In our sprung spectacle hinge, this part turns on the screw and pulls the temple's housing forward. Lengths are rearward from the screw's axis, widths outward.

Screw: M1.4. The fork's slot is 1.1 mm high and reaches 1.4 mm ahead of the screw. Its outer wall slants 12 degrees, 1.65 mm from the axis, and must stop the part at 12 degrees of outward swing. The fork's corners sweep out to 1.93 mm.

The housing's bore is centred 0.85 mm outward: 2.45 mm square from 1.5 to 5.05 mm, then 2.4 mm round, narrowing to 2.33, up to 13.25 mm. A stop 0.9 mm square juts 0.5 mm from its inner wall at 4.15 to 5.05 mm. A bush with a 1.35 mm hole sits behind that, then a spring, 1.35 mm inside, ending at 12.55 mm.

The housing slides back 0.5 mm, and 0.2 mm forward as it wears. Pull 15 N; the temple must not twist. 80,000 a year, both sides alike.

The part is a lug, a guide and a stem in one, metal injection moulded in 316 stainless and then drilled.

The lug is 1.04 mm thick with a 1.25 mm nose radius and a 1.5 mm hole. The hole can be loose, since the spring takes up the play. Its outer side is flat at 1.65 mm and meets the slanted wall at 12 degrees.

The guide is 2.4 mm square, which keeps the temple from twisting. It starts at 2.1 mm, clear of the fork's corners, and ends at 4.85 mm, 0.2 mm short of the bush, to leave room for wear. Its inner side is cut back 0.55 mm from 3.75 mm on, so that it slides past the housing's stop.

The stem is 1.25 mm in diameter; 15 N puts 12 MPa on it. Bush and spring go on from the rear, so its end is upset afterwards into a head, 2.2 mm wide and 0.4 mm thick.

The part in CadQuery (millimetres):

```python
"""Hinge slider."""

import cadquery as cq

HINGE_SCREW = 1.4, 0.3, 3, 2, 0.8, 1.5  # M1.4 x 3, from below
END_EDGE = 0.25
STAKE_AT, STAKE_W, STAKE_DEEP = 4.6, 0.9, 0.5  # behind the screw
BORE_X = 0.85
MOUTH = 2.45
LUG_R, LUG_T, LUG_HEEL = 1.25, 1.04, 1.65
LUG_HOLE = HINGE_SCREW[-1]  # the spring takes up its play
GUIDE, GUIDE_AT = 2.4, 2.1  # square, so that the temple can't twist
STEM_D, STEM_HEAD, STEM_HEAD_T = 1.25, 2.2, 0.4
KEEPER_L = 1.2
SPRING_L = 6.3
STAKE_CLEAR = 0.05  # between stake and slider
TAKE_UP = 0.2
KEEPER_AT = STAKE_AT + STAKE_W / 2
SPRING_AT = KEEPER_AT + KEEPER_L
STEM_END = SPRING_AT + SPRING_L


def on_bore(behind):
    """The plane across the spring's bore, so far behind the screw: x outward, y up, z to the rear."""
    return cq.Workplane("XZ", origin=(BORE_X, -behind, 0))


headed = True
drilled = True

# The lug on the screw, a square guide and the spring's stem, whose end is upset into a head
inner = BORE_X - GUIDE / 2
lug = cq.Workplane("XY").circle(LUG_R).extrude(LUG_T / 2, both=True)
heel = (
    cq.Workplane("XY")
    .polyline([(inner, 0), (inner, -GUIDE_AT), (LUG_HEEL, -GUIDE_AT), (LUG_HEEL, -GUIDE_AT / 2), (LUG_R, 0)])
    .close()
    .extrude(LUG_T / 2, both=True)
)
guide = (
    on_bore(GUIDE_AT)
    .rect(GUIDE, GUIDE)
    .extrude(KEEPER_AT - TAKE_UP - GUIDE_AT)
    .edges("|Y")
    .fillet(END_EDGE)
)
stake_room = (  # room for the stake
    cq.Workplane("XY")
    .box(2 * (STAKE_DEEP + STAKE_CLEAR), 2 * (STAKE_W + 2 * TAKE_UP), MOUTH)
    .translate((inner, -KEEPER_AT, 0))
)
stem = on_bore(GUIDE_AT).circle(STEM_D / 2).extrude(STEM_END - GUIDE_AT)
head = (
    on_bore(STEM_END)
    .circle((STEM_HEAD if headed else STEM_D) / 2)
    .extrude(STEM_HEAD_T * (1 if headed else (STEM_HEAD / STEM_D) ** 2))
)

slider = lug.union(heel).union(guide).cut(stake_room).union(stem).union(head)
if drilled:
    slider = slider.cut(cq.Workplane("XY").circle(LUG_HOLE / 2).extrude(LUG_T, both=True))

result = slider
```
